The left track housing of a toy robot looks like a crawler track but stands still. Datum, in mm: x rearward from its middle, y up from the floor, z outward from the robot's mid-plane.
1. It closes over an inner wall at z 35.6 to 37.1, outlined round circles (x, y, r) (±30.7, 15.3, 10.3) and (±17.2, 28.6, 5.5).
2. Two 2.3 mm thread-forming screws enter from z 42.8 at (-30.7, 15.3) and (25, 25.6), to z 49.4 and 48.
3. Clear a 22 mm wheel at (25, 11), z 45.4 to 53, and the gear case inboard of it, radius 9.7.
4. Clear an 8 x 3 roller at (-28, 4, 46). Hold its 2 mm pin, which ends at z 52 and brings 18 N.
5. Trim pegs, 2.4 mm: (±30.7, 15.3 ± 4.2), (±5.1, 8.4), (±13.3, 8.4), (±17.2, 28.6), (0, 29.7).
6. Stay 2 mm off the floor.
7. Outward pull 90 N; 200,000 a year.

Since the track stands still, tread, 40 ribs and side can be one ABS moulding that draws off along z. The draft of 0.7 degrees takes 0.34 mm off each side over the 28 mm width. Walls are mostly 1.5 mm.

The underside is notched for wheel, gear case and roller, with about 1 mm round the tyre. The lowest rib stays 2.3 mm above the floor. A round boss for the roller's pin would not: 4.4 mm across at y 4, it would hang to 1.8 mm and miss the 2 mm by 0.2 mm. So the boss is cut off flat below y 2.1, with the usual draft; that leaves 0.8 mm under the pin, which the floor pushes upward, away from the flat. The wheel's notch ends at z 53.8, 0.8 mm past the wheel.

Two bosses stand on the inner parts at z 42.8, each tied to the tread by ribs. The shorter thread is 5.2 mm long, so half of the 90 N pull shears the plastic round it at about 1.2 MPa. A third boss holds 4.3 mm of the roller's pin.

The side lies 2.8 mm behind the tread's edge, so the trim sits in a recess. A V-shaped plate stands 1.6 mm up from it and is hollow behind, which keeps the wall even. The peg holes go right through.

The part in CadQuery (millimetres):

```python
"""Pod left."""

from itertools import accumulate
from math import acos, asin, atan2, cos, degrees, hypot, radians, sin, sqrt, tan
import cadquery as cq

DRAFT = 0.7
LEAN = tan(radians(DRAFT))
PILOT_D = 1.8
BOSS_D = 4.6
LEAD_IN, PIN_PLAY = 0.3, 0.05
POD_IN, POD_OUT, POD_SIDE, POD_WALL = 34, 62, 59.2, 1.5
IDLER_X = 30.7
IDLER_Y = 15.3
IDLER_BAND_R = 11.8
ROLLER_X = 17.2
ROLLER_Y = 28.6
ROLLER_BAND_R = 7
TOP_ROLLER_Y = 29.7
BOGIE_X = 9.2
BOGIE_Y = 8.4
BOGIE_SPAN = 8.2
RIBS, RIB_W, RIB_H = 40, 1.7, 1
APRON_Z, APRON_LOW, APRON_TOP, APRON_R, APRON_SLOPE = 60.8, 18.3, 27.3, 22, 21
APRON_RIVETS = [(0, 20.6), (5, 21), (10, 22.8), (24.4, 28.2)]
WINDOWS, WINDOW_Y = [(1.2, 6.2), (8.3, 12.5), (14.5, 18.5)], 15
TRIM_PEG_D = 2.4
IDLER_PEG_Y = 4.2
CASTER_X, CASTER_D, CASTER_W, CASTER_Z, CASTER_PIN_D, CASTER_PIN_L = -28, 8, 3, 46, 2, 12
CASTER_FLAT = 2.1  # height of the flat under the boss for the roller's pin
AXLE_X = 25
TYRE_D = 22
WHEEL_Z = 45.4
WHEEL_W = 7.6
COVER_Z = 41.4
COVER_T = 1.4
GATE_ROOM = 0.6
POD_SCREWS = [(-IDLER_X, IDLER_Y), (25, 25.6)]
BOSS_RIBS = [(130, 220), (20, 100)]  # their angles round each pod screw


def polar(r, angle, at=(0, 0)):
    return at[0] + r * cos(radians(angle)), at[1] + r * sin(radians(angle))


def both_sides(spots):
    return [(side * x, *rest) for x, *rest in spots for side in ((1, -1) if x else (1,))]


def belt(circles, grow=0.0, z=0.0):
    """The edges of the outline drawn tight round circles (x, y, r), listed anticlockwise."""
    pairs = list(zip(circles, circles[1:] + circles[:1]))
    ways = [degrees(atan2(b[1] - a[1], b[0] - a[0]) - acos((a[2] - b[2]) / hypot(b[0] - a[0], b[1] - a[1]))) for a, b in pairs]
    on = lambda c, way: cq.Vector(*polar(c[2] + grow, way, c), z)
    edges = []
    for (a, b), before, way in zip(pairs, ways[-1:] + ways, ways):
        edges.append(cq.Edge.makeThreePointArc(on(a, before), on(a, before + (way - before) % 360 / 2), on(a, way)))
        edges.append(cq.Edge.makeLine(on(a, way), on(b, way)))
    return edges


def drawn(circles, z0, z1, grow=0.0, lean=LEAN):
    """A belt's outline drawn from z0 to z1, narrowing by its draft."""
    start = cq.Wire.assembleEdges(belt(circles, grow, z0))
    end = cq.Wire.assembleEdges(belt(circles, grow - lean * abs(z1 - z0), z1))
    return cq.Workplane(obj=cq.Solid.makeLoft([start, end], True))


def post(x, y, z0, z1, d, lean=LEAN):
    """A round post, d across at its start, narrowing by its draft."""
    length = z1 - z0
    return cq.Workplane(obj=cq.Solid.makeCone(d / 2, d / 2 - lean * length, length, cq.Vector(x, y, z0)))


def block(x0, x1, y0, y1, z0, z1):
    return cq.Workplane("XY", origin=(x0, y0, z0)).box(x1 - x0, y1 - y0, z1 - z0, centered=False)


def fin(x0, x1, y0, y1, z0, z1, lean=LEAN):
    """A rib or lug from z0 to z1, narrowing by its draft."""

    def ring(z, e):
        corners = [(x0 + e, y0 + e, z), (x1 - e, y0 + e, z), (x1 - e, y1 - e, z), (x0 + e, y1 - e, z)]
        return cq.Wire.makePolygon([cq.Vector(*c) for c in corners], close=True)

    return cq.Workplane(obj=cq.Solid.makeLoft([ring(z0, 0), ring(z1, lean * abs(z1 - z0))], True))


def turned(rows, x=0, y=0):
    """A body of revolution about z through rows (r, z)."""
    return cq.Workplane("XZ").polyline(rows).close().revolve(360, (0, 0), (0, 1)).translate((x, y, 0))


def pin_hole(x, y, mouth, floor, d, lean=0.0):
    """A bore with a lead-in chamfer at its mouth, d across at its floor."""
    r, inward = d / 2 + lean * abs(mouth - floor), 1 if floor > mouth else -1
    return turned([(0, mouth), (r + LEAD_IN, mouth), (r, mouth + inward * LEAD_IN), (d / 2, floor), (0, floor)], x, y)


def pilot(x, y, mouth, floor):
    """The hole that a screw forms its thread in."""
    return pin_hole(x, y, mouth, floor, PILOT_D - 2 * LEAN * abs(mouth - floor), LEAN)


def dome(z, d, rise, foot=0.3):
    """A rivet head standing on z."""
    r = (d * d / 4 + rise * rise) / (2 * rise)
    half = asin(d / 2 / r) / 2
    return (
        cq.Workplane("XZ", origin=(0, 0, z))
        .moveTo(d / 2, 0)
        .threePointArc((r * sin(half), rise - r + r * cos(half)), (0, rise))
        .lineTo(0, -foot)
        .lineTo(d / 2, -foot)
        .close()
        .revolve(360, (0, 0), (0, 1))
    )


TRACK = [(IDLER_X, IDLER_Y, IDLER_BAND_R), (ROLLER_X, ROLLER_Y, ROLLER_BAND_R), (-ROLLER_X, ROLLER_Y, ROLLER_BAND_R), (-IDLER_X, IDLER_Y, IDLER_BAND_R)]
POD_FLOOR, TRACK_DRAFT, COVER_TOP = POD_SIDE - POD_WALL, LEAN * (POD_OUT - POD_IN) / 2, COVER_Z + COVER_T
CASTER = (CASTER_X, CASTER_D / 2)


def tread_ribs():
    track = belt(TRACK)
    edges = track[-1:] + track[:-1]  # from the straight run at the bottom
    ends = list(accumulate(e.Length() for e in edges))
    rib = fin(-RIB_W / 2 - TRACK_DRAFT, RIB_W / 2 + TRACK_DRAFT, -RIB_H - TRACK_DRAFT, 0.9, POD_IN, POD_OUT).val()
    ribs = []
    for k in range(RIBS):
        s = (ends[0] / 2 + ends[-1] * (k + 0.5) / RIBS) % ends[-1]
        edge, end = next((e, end) for e, end in zip(edges, ends) if s <= end)
        t = 1 - (end - s) / edge.Length()
        spot, way = edge.positionAt(t), edge.tangentAt(t)
        ribs.append(rib.moved(cq.Location(cq.Vector(spot.x, spot.y, 0), cq.Vector(0, 0, 1), degrees(atan2(way.y, way.x)))))
    return cq.Workplane("XY").newObject(ribs)


def apron_edge(x, drop=0.0):
    """Height of the apron's lower edge."""
    knee = APRON_R * sin(radians(APRON_SLOPE))
    return APRON_LOW - drop + APRON_R - sqrt(APRON_R ** 2 - min(abs(x), knee) ** 2) + max(abs(x) - knee, 0) * tan(radians(APRON_SLOPE))


def apron(z0, z1, inset=0.0):
    """The raised V-shaped plate on the pod's side."""
    knee = APRON_R * sin(radians(APRON_SLOPE))
    low = lambda x: (x, apron_edge(x, -inset))
    top = [low(knee), low(40), (40, 40), (18 + 1.5 * inset, 40), (6.3 + inset / 2, APRON_TOP - inset)]
    return (
        cq.Workplane("XY", origin=(0, 0, z0))
        .polyline(top + [(-x, y) for x, y in top[::-1]])
        .threePointArc(low(0), low(knee))
        .close()
        .extrude(z1 - z0)
    )


def trim_pegs():
    idlers = [(x, IDLER_Y + y) for x in (IDLER_X, -IDLER_X) for y in (IDLER_PEG_Y, -IDLER_PEG_Y)]
    bogies = both_sides([(BOGIE_X + x, BOGIE_Y) for x in (BOGIE_SPAN / 2, -BOGIE_SPAN / 2)])
    return [*idlers, *bogies, *both_sides([(ROLLER_X, ROLLER_Y), (0, TOP_ROLLER_Y)])]


def pod_notches():
    """Openings in the tread for the gear case, the drive wheel and the front roller."""
    gap = CASTER_D / 2 + GATE_ROOM
    return [fin(AXLE_X - TYRE_D / 2 + 0.4, AXLE_X + TYRE_D / 2 + 0.3, -1, 9, POD_IN - 1, WHEEL_Z + WHEEL_W + 0.8),
            fin(CASTER_X - gap - 0.2, CASTER_X + gap + 0.2, -1, 8, POD_IN - 1, CASTER_Z + CASTER_W / 2 + 0.2)]


def pod_boss(x, y, ways):
    """A screw's boss with the ribs that tie it to the tread."""
    boss = post(x, y, COVER_TOP, APRON_Z, BOSS_D, -LEAN)
    rib = fin(1.6, 16, -0.45, 0.45, COVER_TOP + 0.4, APRON_Z, -LEAN)
    for way in ways:
        boss = boss.union(rib.rotate((0, 0, 0), (0, 0, 1), way).translate((x, y, 0)))
    within = (
        block(-50, 50, 0, 40, POD_IN, POD_FLOOR + 0.5)
        .union(apron(POD_FLOOR, APRON_Z - 1, 1))
        .intersect(drawn(TRACK, POD_IN, POD_OUT, TRACK_DRAFT - POD_WALL / 2))
    )
    return boss.intersect(within)


def make_pod_left():
    face = CASTER_Z + CASTER_W / 2 + 0.2
    pod = (
        drawn(TRACK, POD_IN, POD_OUT, TRACK_DRAFT)
        .union(tread_ribs())
        .cut(drawn(TRACK, POD_IN, POD_FLOOR, TRACK_DRAFT - POD_WALL))
        .cut(drawn(TRACK, POD_SIDE, POD_OUT + 1, -1.15, 0).cut(apron(POD_SIDE - 1, APRON_Z)))
    )

    for a, b in WINDOWS:
        window = (
            cq.Workplane("XY", origin=(0, 0, POD_SIDE - 0.6))
            .polyline([(a, WINDOW_Y), (b, WINDOW_Y), (b, apron_edge(b, 1)), (a, apron_edge(a, 1))])
            .close()
            .extrude(0.6)
            .edges("|Z")
            .fillet(0.5)
        )
        pod = pod.cut(window).cut(window.mirror("YZ"))

    pod = pod.cut(apron(POD_FLOOR, APRON_Z - POD_WALL, POD_WALL).intersect(drawn(TRACK, POD_FLOOR, POD_OUT, -2.6, 0)))

    rivet = dome(APRON_Z, 2.2, 0.9)
    for w, h in ((0.75, 0.25), (0.25, 0.75)):
        rivet = rivet.cut(fin(-w, w, -h, h, APRON_Z + 1, APRON_Z + 0.55, 0.3))
    for x, y in both_sides(APRON_RIVETS):
        pod = pod.union(rivet.translate((x, y, 0)))

    for notch in pod_notches():
        pod = pod.cut(notch)

    lower = (
        post(*CASTER, face, POD_FLOOR + 0.3, 4.4)
        .intersect(block(-40, 0, 0, CASTER[1], 0, 70))
        .intersect(fin(-40, 0, CASTER_FLAT, 9, face, 70))  # the flat keeps it off the floor
    )
    upper = post(*CASTER, face, POD_FLOOR + 0.3, 4.4, -LEAN).intersect(block(-40, 0, CASTER[1], 9, 0, 70))
    pod = (
        pod.union(lower)
        .union(upper)
        .cut(pin_hole(*CASTER, face, CASTER_Z + CASTER_PIN_L / 2, CASTER_PIN_D + PIN_PLAY, LEAN))
    )

    for (x, y), ways in zip(POD_SCREWS, BOSS_RIBS):
        pod = pod.union(pod_boss(x, y, ways)).cut(pilot(x, y, COVER_TOP, POD_FLOOR - 1))

    peg_holes = (
        cq.Workplane("XY", origin=(0, 0, POD_FLOOR - 0.01))
        .pushPoints(trim_pegs())
        .circle((TRIM_PEG_D + PIN_PLAY) / 2)
        .extrude(POD_OUT - POD_FLOOR)
    )
    return pod.cut(peg_holes)


result = make_pod_left()
```
